Short test tubes would sink too deep in a fraction collector's bowl, so they stand on this removable false floor. Datum: bowl axis and the floor's resting height; angles counter-clockwise from above.
- Inner rest: a step on the central column, radius 29.1 to 30.5 mm.
- Outer rests: twelve ledges every 30° from 0°, 1.6 mm wide, radius 135.5 to 138. Behind each a rib 2.4 mm wide rises past the floor.
- Bowl wall: radius 140.5.
- Four lugs rise past it at 52, 142, 232 and 322°, 2.8, 3.9, 3.9 and 5 mm wide, inner faces at radius 137.9. It should go in only one way.
- Load: 95 filled tubes, 20 N, spread evenly.
- The bowl's own floor is 18.5 mm below.
- Lifted out by hand for long tubes. No tube's centre lies within 14 mm of (radius 124, 338°) or (43, 285°).
- Washed often; buffer spills. 2,000 a year.

It gets wet with buffer and is washed, so polypropylene, moulded in one shot.

A disc 2.5 mm thick and 279 mm across leaves 1 mm to the wall, so disc and bowl may shrink differently. It centres on the column alone, with 0.3 mm of play a side.

A flat disc of that size would sag between column and wall. Twelve ribs, 1.5 mm wide and 7 mm deep, run under it from the column to the ledges. Each carries 20 / 12 = 1.7 N over about 106 mm, roughly 22 N mm, or 2 MPa in the rib alone. Small notches at the edge clear the bowl's rising ribs, and the disc still bears on each ledge.

Four notches fit the lugs. The narrowest has the least play, 0.5 mm, and sets the angle; the different widths allow one position and one way up. Two 20 mm finger holes lie in the two free spots, so no tube can stand over a hole.

The model, in FreeCAD:

```python
"""Tube support. A rib runs under it from the column to each ledge."""

import math
import FreeCAD as App
import Part
from FreeCAD import Vector

DRAFT = 0.6  # degrees, on the ribs
BAND_R = 142.5
LUG_ANGLE, LUG_R, LUG_WIDTHS = 52, 138.5, (2, 3.1, 3.1, 4.2)  # named sizes: at this disc's height the lugs are 0.8 wider and reach in 0.6 further; by their widths it goes in one way round and one way up
LEDGES, LEDGE_R, LEDGE_W = 12, (135.3, 138), (2, 2.8)  # the ledge and the rib behind it: inner radius and width at their foot, from which they taper upward
RACK_PLAY, KEY_PLAY, LUG_PLAY = 1, 0.5, 0.8  # the disc centres on the column and the narrowest lug clocks it; radially it stands clear of the wall, the lugs and the ribs behind the ledges
SUPPORT_T = 2.5
SUPPORT_R = 139.5
SUPPORT_BORE = 29.4
SUPPORT_RIB_H = 7
GRIP_D, GRIPS = 20, [(124, 338), (43, 285)]  # finger holes in the support, by radius and angle


def tan(degrees):
    return math.tan(math.radians(degrees))


def oblong(xs, ys, z, inset=0.0):
    x0, x1 = xs[0] + inset, xs[1] - inset
    y0, y1 = ys[0] + inset, ys[1] - inset
    return Part.makePolygon([Vector(x0, y0, z), Vector(x1, y0, z), Vector(x1, y1, z), Vector(x0, y1, z), Vector(x0, y0, z)])


def block(xs, ys, z0, z1, draft=0.0, angle=0.0):
    """A rib or pocket that has these sides at z0 and narrows toward z1, turned about z by the angle."""
    if draft:
        solid = Part.makeLoft([oblong(xs, ys, z0), oblong(xs, ys, z1, abs(z1 - z0) * tan(draft))], True, True)
    else:
        solid = Part.Face(oblong(xs, ys, z0)).extrude(Vector(0, 0, z1 - z0))
    return solid.rotated(Vector(0, 0, 0), Vector(0, 0, 1), angle)


def about(size, middle=0.0):
    return middle - size / 2, middle + size / 2


def lug_notches(lug_r, wider):
    """The disc's notches, at a height where the lugs reach in to lug_r and are so much wider than their named sizes."""
    notches = []
    for k, width in enumerate(LUG_WIDTHS):
        across = width + wider + (LUG_PLAY if k else KEY_PLAY)
        notches.append(block(about(10, lug_r - RACK_PLAY + 5), about(across), 0, SUPPORT_T, angle=LUG_ANGLE + 90 * k))
    return notches


disc = Part.makeCylinder(SUPPORT_R, SUPPORT_T)
cuts = [Part.makeCylinder(SUPPORT_BORE, SUPPORT_T)] + lug_notches(LUG_R - 0.6, 0.8)
ribs = []
for k in range(LEDGES):
    angle = 360 / LEDGES * k
    cuts.append(block((LEDGE_R[1] + 0.2 - RACK_PLAY, BAND_R), about(LEDGE_W[1] + 2 * RACK_PLAY), 0, SUPPORT_T, angle=angle))
    ribs.append(block((SUPPORT_BORE + 2.5, LEDGE_R[0] - 1), about(1.5), 0, -SUPPORT_RIB_H, DRAFT, angle))
for r, angle in GRIPS:
    centre = App.Rotation(Vector(0, 0, 1), angle).multVec(Vector(r, 0, 0))
    cuts.append(Part.makeCylinder(GRIP_D / 2, SUPPORT_T, centre))

result = disc.cut(cuts).fuse(ribs)
Part.show(result)
```
